Four of these per pan, 160,000 a year, hold the two carrying brackets to the wall of a jam pan.

Each joins a wall 0.8 mm thick, curved to an inside radius of 150 mm, to a bracket foot 1.5 mm thick on the outside. Both have 6.2 mm holes, square to the wall. A full pan puts about 38 N of shear on each fastener, and up to about 100 N of pull along its axis.

The joint must stay tight against hot, acid jam, with no separate seal: it lies about 11 mm below the level of a full 9 litres. The inner side is scraped with spoons and has to wipe clean; hands and cloths brush the outer side. Wall and bracket are polished stainless 304 and must not be marked by heat or corrode at the joint.

A solid rivet in stainless 304 matches both sheets, so it sets up no corrosion between metals, and it is closed cold, without heat marks. It is cold headed from 6 mm wire.

Strength doesn't set the size: 100 N on the 30 mm² of the set shank is about 3 MPa. Sealing does. When the rivet is upset, the shank swells to fill the 6.2 mm holes, while head and tail clamp the 2.3 mm of sheet.

The inner head is a low dome, 13.5 mm across and 3 mm high, which a spoon slides over. Its underside beds on the wall's 150 mm radius, so no gap is left at the edge for jam. The tail sets to a drum 9 mm across and 4 mm high, which takes about 9 mm of the original shank. Its outer edge is rounded by 1 mm for hands and cloths.

The model, in CadQuery:

```python
"""Lug rivet."""

import cadquery as cq

WALL = 0.8
BAND_R = 150
LUG_T = 1.5
LUG_HOLE = 6.2
LUG_RIVET = (LUG_HOLE, WALL + LUG_T, 13.5, 3, 9, 4)
HEAD_EDGE, TAIL_EDGE = 0.6, 1


def rivet(hole, grip, head_d, head_h, tail_d, tail_h):
    """As set: the head beds on the curved wall at z = 0, and the shank has swollen to fill its hole."""
    head = (
        cq.Workplane("XZ")
        .moveTo(0, -head_h)
        .ellipseArc(head_d / 2, head_h - HEAD_EDGE, 270, 360)
        .lineTo(head_d / 2, 0)
        .lineTo(0, 0)
        .close()
        .revolve(360, (0, 0, 0), (0, 1, 0))
    )
    band = cq.Workplane("XZ", origin=(0, 0, -BAND_R)).circle(BAND_R).extrude(head_d, both=True)
    shank = cq.Workplane("XY", origin=(0, 0, -HEAD_EDGE)).circle(hole / 2).extrude(grip + HEAD_EDGE)
    tail = cq.Workplane("XY", origin=(0, 0, grip)).circle(tail_d / 2).extrude(tail_h)
    pin = head.intersect(band).union(shank).union(tail)
    return pin.faces(">Z").edges().fillet(TAIL_EDGE)


result = rivet(*LUG_RIVET)
```
